Design the ring that clamps a clear camera dome to the front of an underwater vehicle. The dome is a 78 mm hemisphere with a flange 90 mm across and 4 mm thick; it rests on an O-ring in an end block whose face measures 120 × 116 mm, and a 1 mm soft gasket goes on top of the flange. Four M3 × 40 screws come through the block from behind, at (±41, ±50) mm from the dome's axis, and stand 5.4 mm proud of its face.

At depth the water holds the dome down, so the ring works mainly near the surface, where it must close the O-ring without cracking the brittle flange. It lives in sea water, takes bumps at the bow and must not crowd the camera's view. We need 50 a year.

The flange must be held evenly and never pinched by metal. I mill the plate from 6061-T6, 118 × 113 × 8 mm, a little inside the block's edges, and anodise it.

A recess 90.6 mm across and 4.8 mm deep takes flange and gasket, together 5 mm. When the plate lands on the block, the gasket is squeezed by 0.2 mm and further tightening adds nothing to the flange. That leaves a 3.2 mm lip over the gasket.

The opening is 79 mm, 0.8 mm clear of the dome all round at the lip's underside, where they come closest, with a 2 mm bevel outside that opens the view toward the sides.

The M3 threads are blind, 6.2 mm deep, and drilled to 7 mm with a flat bottom, so the front stays closed and the sea can't reach them from there. The screws engage 5.4 mm, 1.8 times their diameter.

CAD program (build123d, mm):

```python
"""Face plate."""

from build123d import *

FLANGE_T = 4
FACE_W, FACE_H, FACE_T, FACE_R, FACE_OPENING, FACE_BEVEL = 118, 113, 8, 4, 79, 2
GASKET_T, GASKET_SQUEEZE, FACE_RECESS_D = 1, 0.2, 90.6
FACE_RECESS = FLANGE_T + GASKET_T - GASKET_SQUEEZE
FACE_SCREW_AT = (41, 50)
FACE_THREAD = 6.2
FACE_DRILLED = 7
PITCH = {2: 0.4, 3: 0.5, 4: 0.7, 5: 0.8, 8: 1.25}
MAX = (Align.CENTER, Align.CENTER, Align.MAX)
SIDES = (-1, 1)
QUARTERS = [(sx, sy) for sx in SIDES for sy in SIDES]


def facing(at, way, x=None):
    """A place whose z points that way."""
    return Plane(at, x_dir=x, z_dir=way).location


def four(x, y):
    return [(sx * x, sy * y) for sx, sy in QUARTERS]


def outline(corners, plane=Plane.XY):
    """A face through corners (x, y) or (x, y, radius)."""
    turn = sum(a[0] * b[1] - b[0] * a[1] for a, b in zip(corners, corners[1:] + corners[:1]))
    with BuildSketch(plane) as face:
        Polygon(*[c[:2] for c in (corners if turn > 0 else corners[::-1])], align=None)
        for x, y, r in (c for c in corners if len(c) > 2 and c[2]):
            fillet(face.vertices().sort_by_distance((x, y, 0))[0], r)
    return face.sketch


def turn(profile, mode=Mode.ADD):
    """Revolves a profile of (diameter, z) about z, closed to the axis."""
    ends = [(0, z) for d, z in (profile[-1], profile[0]) if d]
    revolve(outline([(d / 2, z) for d, z in profile] + ends, Plane.XZ), Axis.Z, mode=mode)


def bore(d, depth):
    Cylinder(d / 2, depth, align=MAX, mode=Mode.SUBTRACT)


def pads(places, length, width, r):
    with BuildSketch() as faces:
        with Locations(*places):
            SlotOverall(length, width) if 2 * r == width else RectangleRounded(length, width, r)
    return faces.sketch


UP = Vector(0, 0, 1)

with BuildPart() as plate:
    extrude(pads([(0, 0)], FACE_W, FACE_H, FACE_R), FACE_T)
    turn([(FACE_RECESS_D, 0), (FACE_RECESS_D, FACE_RECESS), (FACE_OPENING, FACE_RECESS), (FACE_OPENING, FACE_T - FACE_BEVEL), (FACE_OPENING + 2 * FACE_BEVEL, FACE_T)], Mode.SUBTRACT)
    with Locations(*[facing((x, y, 0), -UP) for x, y in four(*FACE_SCREW_AT)]):
        bore(3, FACE_THREAD)
        bore(3 - PITCH[3], FACE_DRILLED)

result = plate.part
```
